Two notched steel discs, 2 mm thick with inside faces 13 mm apart, turn together in a ladder hinge, and a thin plate at mid-height between them swings a few degrees about the same pivot. This piece holds the discs together, ends the plate's swing both ways and backs its return spring, which is 6.5 mm in outside diameter and presses on the middle of one side. It sits 25 mm from the pivot, where each disc has a 5.2 x 3.2 mm slot, its long side in line with the piece; a ladder section's weight, 40 N at 0.6 m from the pivot, can drag the plate against it with about 1,000 N, and outside the discs there is 1.5 mm of room before the fixed covers. The hinge is used outdoors, and 120,000 pieces are needed a year.

The plate strikes at mid-height, so the piece is a short beam between the discs. Made from 3 mm steel and 14 mm wide, it sees at most 1,000 x 13 / 4 / 21 mm³ = 155 MPa, with its ends taken as free. S355 has ample reserve. The width also gives the plate a broad face to meet and the spring a full seat.

The body is 13 mm high and sets the distance between the discs. A tenon 5 mm wide passes through each slot and is staked over. Its head stands 0.6 mm proud, well within the room under the covers. No rivet or spacer is needed.

All of this lies in one outline, so the piece is blanked from strip and zinc plated. The tenons leave the press slightly long, with the metal for their heads.

The part in FreeCAD (millimetres):

```python
"""Plate stop."""

import FreeCAD as App
import Part
from FreeCAD import Vector

RAIL_T = 25.5
RAIL_SIDE = 1.75
SHEET = 2
SHANK_PLAY = 0.3
HALF = (RAIL_T - SHANK_PLAY) / 2 - RAIL_SIDE
DISC_HALF = HALF - SHEET - 0.35
STAKE = 0.6
STOP_W, STOP_T, STOP_TENON = 14, 3, 5


def upright_edges(shape):
    return [e for e in shape.Edges if e.BoundBox.ZLength > STOP_T / 2]


def tenon(width, face, thickness):
    """A tenon through a shell whose outside is at y = face, with its staked head."""
    neck = Part.makeBox(width, SHEET, thickness, Vector(-width / 2, face - SHEET, -thickness / 2))
    head = Part.makeBox(
        width + 2 * STAKE, STAKE, thickness, Vector(-width / 2 - STAKE, face, -thickness / 2)
    )
    outer = [e for e in upright_edges(head) if e.CenterOfMass.y > face + STAKE / 2]
    head = head.makeFillet(0.4, outer)
    return neck.fuse(head)


def plate_stop():
    """Staked through both inner shells, it holds them together, seats the control plate's spring and ends the plate's swing both ways."""
    inside = DISC_HALF - SHEET
    staked = tenon(STOP_TENON, DISC_HALF, STOP_T)
    body = Part.makeBox(STOP_W, 2 * inside, STOP_T, Vector(-STOP_W / 2, -inside, -STOP_T / 2))
    body = body.makeFillet(0.5, upright_edges(body))
    mirrored = staked.mirror(Vector(0, 0, 0), Vector(0, 1, 0))
    return body.multiFuse([staked, mirrored]).removeSplitter()


result = plate_stop()
Part.show(result)
```
